Design the lower housing of a liquid aspirator, which carries a glass bottle in front and a pump tower behind on at most 220 × 460 mm of bench. From the bottle's axis and the bench, the bottle (136 mm across, 3.5 kg full) stands at 38 mm and the tower, 117 mm wide over y = 52–204 mm, at 75 mm; M4 pillars at x = ±46, y = 95 and 187 mm carry it from a floor plate whose top is at 17 mm, and the pump, 92 mm wide over y = 78–189 mm, rises into it. The front leans back 30° for a 71 × 85 × 1 mm touch panel, its 59 × 8 mm lamps, their board and a 22 mm push button, a C14 mains inlet snaps into a 3 mm wall behind, spills must stay out, and 2,000 are made a year.

Mains parts sit under a surface that gets wet, so the housing is one injection moulding in flame-retardant ABS, with 3 mm walls that also suit the snap-in inlet. The bottle's well is about 141 mm wide at its foot, 2.5 mm clear of the glass all round, and widens upward for draft. Four bosses under the well stand on the floor plate and pass the full bottle's 34 N (3.5 × 9.81) straight down.

The deck is clamped between pillars and tower through 4.5 mm holes, so the tower's load does not bend it. Round the pump's opening runs a kerb 5 mm high, just inside the tower wall. A lip 2.5 mm high runs outside that wall, with a gap at the rear that drains it.

The touch panel lies in a recess 2.5 mm deep. The lamp slot and the inlet's opening lie across the mould's upward pull, so slides form them. The button's hole and the four for the board's inserts run square to the leaning front, 30° off the lamp slide's level travel, so they are drilled in a jig after moulding.

CAD program (FreeCAD, mm):

```python
"""Base."""

import FreeCAD as App
import Part
from FreeCAD import Vector
from math import cos, radians, sin, tan

WALL = 3
DRAFT = 1.5
RIM_Z, PLINTH_Z, DECK_Z, CONSOLE_Z = 13, 59, 75, 140
FRONT_Y, SLOPE = -178, 30
HALF_WIDTH = 97
FLANK, BACK = (HALF_WIDTH, 149), (50, 229)  # the slanted rear corner
WELL_R, WELL_Z = 72, 38
FOOT_H, PLATE_T = 15, 2
FLOOR_Z = FOOT_H + PLATE_T
WELL_BOSSES = [(-58, 0), (58, 0), (0, -58), (0, 58)]
INLET_CUT = (27.5, 32)  # IEC 60320 C14 with fuse drawer
RECESS, RECESS_W, RECESS_V = 2.5, 80, 19
BUTTON_V = 37.5
BUTTON_HOLE = 22.25
LAMP_V = 92
LAMP_SLOT = (59, 8)
INSERT_HOLE = 3.5
PANEL_HOLES = [(x, y) for y in (-21, 21) for x in (-29, 29)]
TOWER_Y, TOWER_HALF, TOWER_WALL = 141, 53, 2.5
NOSE_Y = 52
FACETS = [(39, 0), (35, 1.5), (27, 2), (25, 3), (13, 5.5)]  # along the side, outward
REAR_FACETS = [(39, 0), (37, 2), (13, 10)]
KERB_H = 5  # keeps spills out of the deck's opening
POST = 46
POST_R = 4.2
POSTS = [(x, TOWER_Y + y) for y in (-POST, POST) for x in (-POST, POST)]
CONSOLE = App.Placement(Vector(0, FRONT_Y, RIM_Z), App.Rotation(Vector(1, 0, 0), 90 - SLOPE))
FASCIA = CONSOLE * App.Placement(Vector(0, 0, -RECESS), App.Rotation())
INLET = (
    App.Placement(Vector(20, BACK[1], RIM_Z), App.Rotation(Vector(0, 1, 1), 180))
    * App.Placement(Vector(0, 0, 0), App.Rotation(Vector(1, 0, 0), -DRAFT))
    * App.Placement(Vector(0, 23, 0), App.Rotation())
)
OUTLET_FACET = [Vector(-t, TOWER_Y + TOWER_HALF + h, DECK_Z) for t, h in REAR_FACETS[1:]]
OUTLET = (OUTLET_FACET[0] + OUTLET_FACET[1]) * 0.5  # away from the mains inlet


def rounded(*corners):
    """A face through corners (x, y) or (x, y, radius)."""
    points = [Vector(c[0], c[1], 0) for c in corners]
    count = len(points)
    bends = []
    for i, corner in enumerate(corners):
        p = points[i]
        if len(corner) == 2:
            bends.append([p])
            continue
        radius = corner[2]
        a = (points[i - 1] - p).normalize()
        b = (points[(i + 1) % count] - p).normalize()
        half = a.getAngle(b) / 2
        reach = radius / tan(half)
        middle = p + (a + b).normalize() * (radius / sin(half) - radius)
        bends.append([p + a * reach, middle, p + b * reach])
    edges = []
    for i, bend in enumerate(bends):
        if len(bend) == 3:
            edges.append(Part.Arc(*bend).toShape())
        edges.append(Part.LineSegment(bend[-1], bends[(i + 1) % count][0]).toShape())
    return Part.Face(Part.Wire(edges))


def both_sides(*right):
    return rounded(*right, *[(-c[0], *c[1:]) for c in reversed(right)])


def rectangle(width, height, radius):
    return both_sides((width / 2, -height / 2, radius), (width / 2, height / 2, radius))


def turned(*profile):
    """A solid of revolution through corners (r, z)."""
    face = rounded(*profile).rotated(Vector(0, 0, 0), Vector(1, 0, 0), 90)
    return face.revolve(Vector(0, 0, 0), Vector(0, 0, 1), 360)


def loft(*faces):
    """A ruled solid through the outlines of faces."""
    return Part.makeLoft([face.OuterWire for face in faces], True, True)


def placed(shape, plane, x, y, z):
    """The shape moved to (x, y, z) of a plane."""
    return shape.transformed((plane * App.Placement(Vector(x, y, z), App.Rotation())).toMatrix())


def lean(height):
    return height * tan(radians(DRAFT))


def tower_plan(inset, front=NOSE_Y):
    half = TOWER_HALF - inset
    side = [(half + h, TOWER_Y - t) for t, h in FACETS] + [(half + h, TOWER_Y + t) for t, h in reversed(FACETS)]
    rear = [(t, TOWER_Y + half + h) for t, h in REAR_FACETS]
    return both_sides((half, front), *side, (half, TOWER_Y + half, 7 - inset), *rear)


def plinth_plan(inset, front, z):
    return both_sides(
        (HALF_WIDTH - inset, front, 7),
        (FLANK[0] - inset, FLANK[1] - 0.28 * inset, 25 - inset),
        (BACK[0] - 0.57 * inset, BACK[1] - inset, 25 - inset),
    ).translated(Vector(0, 0, z))


def console_plan(inset, z):
    rise = z - RIM_Z
    front = FRONT_Y + rise * tan(radians(SLOPE)) + inset / cos(radians(SLOPE))
    side = 94 - 0.07 * rise - inset
    return both_sides(
        (side - 15 + 0.025 * rise, front, 30 - inset),
        (side, -75 + 0.3 * rise, 200),
        (side, 30 - 0.1 * rise - inset, 8 - inset),
    ).translated(Vector(0, 0, z))


def base_body(inset):
    """The base as a solid, smaller all round by inset."""
    body = loft(console_plan(inset, RIM_Z), console_plan(inset, CONSOLE_Z + 2))

    # the console's top sweeps down round the bottle
    start = Vector(-HALF_WIDTH, -125, CONSOLE_Z - inset)
    end = Vector(-HALF_WIDTH, 40, 88 - inset)
    top = Part.Arc(start, Vector(-HALF_WIDTH, -36, 120 - inset), end).toShape()
    rest = Part.makePolygon([end, Vector(-HALF_WIDTH, 40, 160), Vector(-HALF_WIDTH, -125, 160), start])
    sweep = Part.Face(Part.Wire([top] + rest.Edges))
    body = body.cut(sweep.extrude(Vector(2 * HALF_WIDTH, 0, 0)))
    if not inset:
        top_face = max(body.Faces, key=lambda f: f.CenterOfMass.z)
        body = body.makeFillet(4, top_face.Edges)

    shoulder = [
        plinth_plan(inset + back + lean(PLINTH_Z - 2 - RIM_Z), inset + back - 81, PLINTH_Z + up - inset / 2)
        for back, up in ((0, -2), (0.6, -0.4), (2, 0.9))
    ]
    deck = both_sides(
        (63 - inset / 3, -54, 7),
        (63 - inset / 3, 188 - inset / 2, 14),
        (44 - inset / 2, 209 - inset / 3, 14),
    ).translated(Vector(0, 0, DECK_Z - inset))
    body = body.fuse(loft(plinth_plan(inset, inset - 103, RIM_Z), *shoulder, deck)).removeSplitter()

    well = turned(
        (0, WELL_Z - inset),
        (WELL_R - 1.5 + inset, WELL_Z - inset, 4 + inset),
        (WELL_R + 1.5 + inset, CONSOLE_Z + 10),
        (0, CONSOLE_Z + 10),
    )
    body = body.cut(well)

    depth = RECESS + inset + 1
    flare = depth * tan(radians(30))
    width, height = RECESS_W + inset, 160 + inset
    recess = loft(
        rectangle(width, height, 3),
        rectangle(width + 2 * flare, height + 2 * flare, 3 + flare).translated(Vector(0, 0, depth)),
    )
    body = body.cut(placed(recess, FASCIA, 0, RECESS_V + 80, -inset))
    # the recess dips round the button
    dip = Part.makeCone(20.5 + inset / 2, 22.5 + inset, depth)
    return body.cut(placed(dip, FASCIA, 0, BUTTON_V, -inset)).removeSplitter()


def base_openings():
    """What the slides form: the slot for the lamps, and the cut-out for the mains inlet."""
    lamps = placed(rectangle(LAMP_SLOT[0], LAMP_SLOT[1] + 1, 1), FASCIA, 0, LAMP_V + 1.5, -WALL - 0.5)
    inlet = placed(rectangle(*INLET_CUT, 1.5), INLET, 0, 0, -WALL - 0.5)
    return [lamps.extrude(Vector(0, -80, 0)), inlet.extrude(Vector(0, 30, 0))]


def fascia_holes():
    """Place and diameter of the holes for the button and for the panel board's inserts."""
    return [((0, BUTTON_V), BUTTON_HOLE)] + [((x, LAMP_V + y), INSERT_HOLE) for x, y in PANEL_HOLES]


def kerb_plan(inset, z):
    """The room in the tower, inside its wall, screw channels and front."""
    post = POST_R + inset - TOWER_WALL
    corner = rectangle(20 + 2 * post, 20 + 2 * post, post)
    slot = Part.Face(Part.Wire([
        Part.LineSegment(Vector(-10, -post, 0), Vector(10, -post, 0)).toShape(),
        Part.Arc(Vector(10, -post, 0), Vector(10 + post, 0, 0), Vector(10, post, 0)).toShape(),
        Part.LineSegment(Vector(10, post, 0), Vector(-10, post, 0)).toShape(),
        Part.Arc(Vector(-10, post, 0), Vector(-10 - post, 0, 0), Vector(-10, -post, 0)).toShape(),
    ]))
    front = both_sides((6 + post, -50), (6 + post, 0))
    plan = tower_plan(inset).cut(Part.Face(Part.Wire(Part.makeCircle(WELL_R + inset))))
    for side in (-1, 1):
        x = side * (POST + 10)
        plan = plan.cut(corner.translated(Vector(x, TOWER_Y + POST + 10, 0)))
        plan = plan.cut(slot.translated(Vector(x, TOWER_Y - POST, 0)))
        plan = plan.cut(front.translated(Vector(x, TOWER_Y - POST, 0)))
    return plan.Faces[0].translated(Vector(0, 0, z))


base = base_body(0).cut(base_body(WALL))

# lip round the tower's foot
lip = tower_plan(-2.6, NOSE_Y + 3).cut(tower_plan(-0.6)).Faces[0]
base = base.fuse(lip.translated(Vector(0, 0, DECK_Z - 2)).extrude(Vector(0, 0, 4.5)))
# drains the lip
base = base.cut(Part.makeBox(10, 20, 3, OUTLET - Vector(5, 10, 0))).removeSplitter()

base = base.fuse(loft(kerb_plan(3.1, DECK_Z - 1), kerb_plan(3.2, DECK_Z + KERB_H))).removeSplitter()
# opening for the pump
base = base.cut(loft(kerb_plan(4.8, DECK_Z - WALL - 0.5), kerb_plan(4.6, DECK_Z + KERB_H)))
base = base.cut([Part.makeCylinder(2.25, WALL, Vector(x, y, DECK_Z - WALL)) for x, y in POSTS])

boss = turned(
    (1.45, FLOOR_Z),
    (3.5, FLOOR_Z),
    (3.9, WELL_Z - 2),
    (0, WELL_Z - 2),
    (0, WELL_Z - WALL),
    (1.25, WELL_Z - WALL),
)
base = base.fuse([boss.translated(Vector(x, y, 0)) for x, y in WELL_BOSSES]).removeSplitter()

base = base.cut([
    placed(Part.makeCylinder(d / 2, WALL + 1), FASCIA, x, y, -WALL - 1)
    for (x, y), d in fascia_holes()
])
base = base.cut(base_openings())

result = base.removeSplitter()
Part.show(result)
```
